- Sets the drilling depth on a drill press: clamped to the feed hub, it turns with it until it meets a fixed pin.
- Datum: the head's side face; distances run outward along the feed shaft.
- Hub: 31 mm across from 0.5 to 10 mm, then a 39.9 mm drum to a 56 mm flange at 31.8.
- Stop pin in the head: 5 mm, 22 mm from the axis, standing out 6 mm. The full 80 mm of feed is 322 degrees.
- Clamp shoe, centred at 23.5 mm: 24 mm wide, 9 mm thick, its flat back 20.5 mm from the axis. It needs 0.5 mm to let go. An M8 wing screw presses it inward. The shoe sits 4.5 mm deep in a V-groove round the drum, so it is laid in from the side first; the ring then goes onto the hub from the head's end.
- Scale: a strip 10.5 x 0.5 mm, next to the head, fixed by one 2 mm rivet 4.5 mm deep.
- Load: 14.3 N m against the pin.
- 5,000 a year.

The ring must turn freely, clamp anywhere and stop hard. It is turned from free-cutting bar, its groove and pocket are milled, and it is chromed.

Its 40 mm bore runs on the hub's drum. The back face has a curved groove 6 mm wide and 7 mm deep, whose end meets the pin. The force is 14.3 / 0.022 = 650 N, and on 5.5 mm of pin it presses with 650 / (5 × 5.5) = 24 MPa.

The groove spans 319 degrees between its end centres; with the pin's play this gives the full stroke. About 9 mm of solid metal stays between its ends. The scale's rivet hole goes there, because elsewhere it would break into the groove.

The shoe's pocket is open toward the hub's flange, so the ring slides over a shoe already laid in place. Its back lies 21 mm from the axis, which gives the shoe 0.5 mm to let go. Outside it, 7 mm of wall holds the M8 thread.

The model, in build123d:

```python
"""Depth ring. The head's pin runs in the groove of its back face and ends the feed.

z runs outward along the feed shaft from the head's middle; the head's side face lies at z = 44.5.
"""

import math
from build123d import *

STROKE = 80
SCALE_T = 0.5
FEED_MODULE = 1.5
FEED_TEETH = 19
FEED_R = FEED_MODULE * FEED_TEETH / 2
FEED_TURN = math.degrees(STROKE / FEED_R)
HUB_BORE = 20
HUB_SPIGOT = 32
RING_D, RING_FROM, RING_TO, SCALE_W = 56, 45, 76, 10.5
DEPTH_LOCK_ANGLE, DEPTH_LOCK_Z, SCALE_RIVET_ANGLE = 108, 68, 205
STOP_R = 22  # the circle of the depth stop's pin
RIVET_D = 2
RIVET_DEEP = 4.5
DRUM_D, DRUM_Z = 40, 54  # the depth ring's wide bore, which turns on the hub's drum, and its floor
WEDGE_W = 9
SHOE_W = 24
SHOE_BACK = 20.5
SHOE_R = 2
SHOE_PLAY = 0.15
SHOE_LIFT = 0.5
SHOE_POCKET = (SHOE_BACK + SHOE_LIFT, (SHOE_W + SHOE_PLAY) / 2, RING_TO - DEPTH_LOCK_Z + WEDGE_W / 2 + 0.5)  # in the depth ring: reach, half width, depth
HUB_PIN_D = 5
STOP_GROOVE_W, STOP_GROOVE_DEEP = 6, 7
STOP_SLACK = math.degrees((STOP_GROOVE_W - HUB_PIN_D) / 2 / STOP_R) - 0.1
STOP_ARC = (180 - FEED_TURN + STOP_SLACK, 180 - STOP_SLACK)
CUT = Mode.SUBTRACT
Z = Vector(0, 0, 1)


def polar(r, angle):
    return r * math.cos(math.radians(angle)), r * math.sin(math.radians(angle))


def tan(angle):
    return math.tan(math.radians(angle))


def outline(corners, plane=Plane.XY, grow=0):
    """A closed sketch through corners (u, v) or (u, v, radius), grown all round if asked."""
    points, ends = [Vector(c[0], c[1]) for c in corners], []
    for k, corner in enumerate(corners):
        p = points[k]
        a, b = (points[k - 1] - p).normalized(), (points[(k + 1) % len(points)] - p).normalized()
        if len(corner) == 2:
            ends.append((p, None, p))
        else:
            r, half = corner[2], math.acos(a.dot(b)) / 2
            ends.append((p + a * (r / math.tan(half)), p + (a + b).normalized() * (r / math.sin(half) - r), p + b * (r / math.tan(half))))
    with BuildSketch(plane) as sketch:
        with BuildLine():
            for (start, middle, end), following in zip(ends, ends[1:] + ends[:1]):
                if middle is not None:
                    ThreePointArc(start, middle, end)
                if (following[0] - end).length > 1e-5:
                    Line(end, following[0])
        make_face()
        if grow:
            offset(amount=grow, kind=Kind.INTERSECTION)
    return sketch.sketch


def prism(corners, plane, length, taper=0, mode=Mode.ADD, grow=0, both=False):
    """Extrudes an outline along its plane's normal, or against it if the length is negative."""
    return extrude(outline(corners, plane, grow), abs(length), dir=plane.z_dir * math.copysign(1, length), taper=taper, both=both, mode=mode)


def turned(profile, at=(0, 0, 0), way=Z, mode=Mode.ADD):
    """Revolves a profile of (r, z) or (r, z, radius) about an axis."""
    frame = Plane(origin=at, z_dir=way)
    return revolve(outline(profile, Plane(frame.origin, frame.x_dir, -frame.y_dir)), Axis(at, way), mode=mode)


def boss(at, way, d, length, taper=0, mode=Mode.ADD):
    turned([(0, 0), (d / 2, 0), (d / 2 - length * tan(taper), length), (0, length)], at, way, mode)


def bore(at, way, d, depth):
    boss(at, way, d, depth, mode=CUT)


def drill(at, way, d, depth):
    """A blind hole that ends in the drill's point."""
    turned([(0, 0), (d / 2, 0), (d / 2, depth), (0, depth + d / 2 / tan(59))], at, way, CUT)


def shoe_pocket():
    reach, half, _ = SHOE_POCKET
    return [(HUB_BORE / 2, -half), (reach, -half, SHOE_R + SHOE_PLAY), (reach, half, SHOE_R + SHOE_PLAY), (HUB_BORE / 2, half)]


r, inside, drum = RING_D / 2, HUB_SPIGOT / 2, DRUM_D / 2
with BuildPart() as ring:
    turned([(inside, RING_FROM), (r - SCALE_T, RING_FROM), (r - SCALE_T, RING_FROM + SCALE_W), (r, RING_FROM + SCALE_W), (r, RING_TO - 0.4), (r - 0.4, RING_TO),
            (drum + 0.5, RING_TO), (drum, RING_TO - 0.5), (drum, DRUM_Z), (inside, DRUM_Z)])
    with BuildSketch(Plane.XY.offset(RING_FROM)):
        SlotArc(Edge.make_circle(STOP_R, start_angle=STOP_ARC[0], end_angle=STOP_ARC[1]), STOP_GROOVE_W)
    extrude(amount=STOP_GROOVE_DEEP, mode=CUT)
    prism(shoe_pocket(), Plane.XY.offset(RING_TO).rotated((0, 0, DEPTH_LOCK_ANGLE)), -SHOE_POCKET[2], mode=CUT)
    bore((0, 0, DEPTH_LOCK_Z), (*polar(1, DEPTH_LOCK_ANGLE), 0), 8, r + 1)
    drill((*polar(r, SCALE_RIVET_ANGLE), RING_FROM + SCALE_W / 2), (*polar(-1, SCALE_RIVET_ANGLE), 0), RIVET_D, RIVET_DEEP)

result = ring.part
```
